We need 150,000 side walls a year for the arc chutes of a circuit breaker; each holds one edge of seven steel plates apart while they split an arc of up to 22 kA for half a cycle. The wall's foot stands in a slot 19.5 mm long and 10 mm deep beside the live copper strap, and the cover closes 45.5 mm above the slot's floor. From that floor and the slot's end nearer the contact arm's pivot, the plates lie at heights of 16.75 to 37.75 mm, 3.5 mm apart; the first and every second one after it has tabs at 4.75 and 14.75 mm, the others one at 9.75 mm, all 2.5 x 1.5 mm in section, reaching 2.4 mm past the plate's edge and staked over outside the wall, where the case leaves 2.5 mm from plate edge to case wall.

The wall must keep live steel plates apart next to an arc, so it has to insulate. Vulcanised fibre does, and the gas it gives off under the arc helps to cool it. It is also tough enough for tabs to be staked against it.

- **Thickness 1.5 mm.** Of the tab's 2.4 mm this leaves 0.9 mm to form a head, and both fit the 2.5 mm of room.
- **Outline 19.1 x 45.2 mm.** It fills the slot with 0.2 mm at each end and stops 0.3 mm below the cover, so the case holds the chute without screws.
- **Eleven round holes of 3 mm.** The tab's diagonal is 2.9 mm, so a plain round punch serves.
- **Webs.** The holes follow the staggered tabs, which leaves at least 3 mm between them and to the edges. In a single column at 3.5 mm pitch, only 0.5 mm would remain.

A compound die of hardened steel cuts outline and holes in one stroke. A cheaper steel-rule die places holes only to about 0.25 mm, and the tabs have just 0.05 mm of play each way along the wall.

The part in build123d (millimetres):

```python
"""Left chute side. The slot's end nearer the contact arm's pivot is at x = 116.5, and its floor at y = 4.5."""

from build123d import *

SEAM = 50
FLOOR = 4.5
BAY_X = (116.5, 136)
PLATE_X = 119
PLATE_Y = 21.25
PLATE_PITCH = 3.5
PLATES = 7
TAB_X = ((2.25, 12.25), (7.25,))
TAB_HOLE = 3
SHEET = 1.5


def outline(corners, radius=0.8, mode=Mode.ADD):
    """Sketch a polygon with round corners; a third number is that corner's own radius."""
    with BuildSketch(mode=Mode.PRIVATE) as shape:
        Polygon(*[c[:2] for c in corners], align=None)
        for x, y, *own in corners:
            if r := own[0] if own else radius:
                fillet(shape.vertices().sort_by_distance((x, y, 0))[0], r)
    face = shape.face()
    add(face if face.normal_at().Z > 0 else -face, mode=mode)


def holes(points, d):
    with Locations(*points):
        Circle(d / 2, mode=Mode.SUBTRACT)


right = False

with BuildPart() as side:
    with BuildSketch():
        outline([(BAY_X[0] + 0.2, FLOOR), (BAY_X[1] - 0.2, FLOOR), (BAY_X[1] - 0.2, SEAM - 0.3), (BAY_X[0] + 0.2, SEAM - 0.3)], 1)
        holes([(PLATE_X + x, PLATE_Y + i * PLATE_PITCH) for i in range(PLATES) for x in TAB_X[(i + right) % 2]], TAB_HOLE)
    extrude(amount=SHEET / 2, both=True)

result = side.part
```
